- Joins the rear end of a frame rail to the sloping plate that carries a swinging digging tool. One stands on each side of each of two rails.
- Datum: the rail's rear end at mid-height. The rail is a tube 80 mm high with 4 mm walls.
- The tool's pivot lies 135 mm behind and 151 mm above the datum.
- The sloping plate leans at 45°, rising forward. Its underside is 137 mm from the pivot, and it is 140 mm long up the slope, centred square below the pivot.
- Load: the lift cylinder pushes through the pivot with up to 23.6 kN, rearward and 14 to 22° upward. It reaches the sloping plate in two halves of 11.8 kN, 129 mm either side of the machine's middle. The right rail's two pieces stand 171 and 239 mm from that middle. With no help from the plate's middle, the inner one takes 11.8 × 110 / 68, about 19 kN, and the outer one about 7 kN the other way. The left rail's pieces, at 138 and 206 mm, take less.
- Outdoors, with soil and shocks.
- 1,200 a year.

The load runs parallel to the rail's side, and a rail's two pieces take its offset as a pull and a push in their own planes, so a flat plate on edge suits it. I cut it by laser from 8 mm S235; all four are the same, and either face can go against the rail.

The front part laps the rail by 100 mm and is 52 mm high at its front end. That leaves 14 mm of rail wall for the welds, below it all along and above it at the front. The rear part rises to a 124 mm edge at 45°, on which the sloping plate lies with 8 mm to spare at each end.

The pivot load bends the horn most where it leaves the rail. There it is about 118 mm deep. 19 kN, on the right rail's inner horn, gives up to about 1,560 N m, and with the direct pull the stress is about 103 MPa. S235 yields at 235 MPa, which leaves a factor of 2.3 for shocks.

The welds below and above the front part aren't enough alone. They are 138 mm long, and as 4 mm fillets (2.8 mm throat) they would reach about 265 MPa under 19 kN and its 2,120 N m about their middle; 208 MPa is allowed on S235. So the weld must also go round the front end and up the rail's rear end, before the sloping plate goes on. That makes 250 mm of weld, at about 105 MPa. Inner corners have 10 mm radii.

The part in CadQuery (millimetres):

```python
"""Rail horn. One on each side of a rail's rear end; they carry the slope plate."""

import math
import cadquery as cq

RAIL_Z = 312
RAIL_Y = (-560, 540)
HORN_T = 8
PIVOT = (-695, 463)
SLOPE = 45
PEDESTAL_H = 125
SLOPE_T = 12


def polar(origin, length, angle):
    return origin[0] + length * math.cos(math.radians(angle)), origin[1] + length * math.sin(math.radians(angle))


def plate(corners, thickness):
    """A flat piece on z = 0 through corners (x, y), or (x, y, radius) where they are rounded."""
    piece = cq.Workplane("XY").polyline([c[:2] for c in corners]).close().extrude(thickness)
    for x, y, radius in (c for c in corners if len(c) == 3):
        piece = piece.edges(cq.selectors.NearestToPointSelector((x, y, thickness / 2))).fillet(radius)
    return piece


seat = polar((PIVOT[0] - RAIL_Y[0], PIVOT[1] - RAIL_Z), PEDESTAL_H + SLOPE_T, -SLOPE)
low, high = polar(seat, -62, SLOPE), polar(seat, 62, SLOPE)

result = plate([low, (-42, -38, 4), (0, -26, 10), (100, -26, 6), (100, 26, 6), (62, 26, 10), high], HORN_T)
```
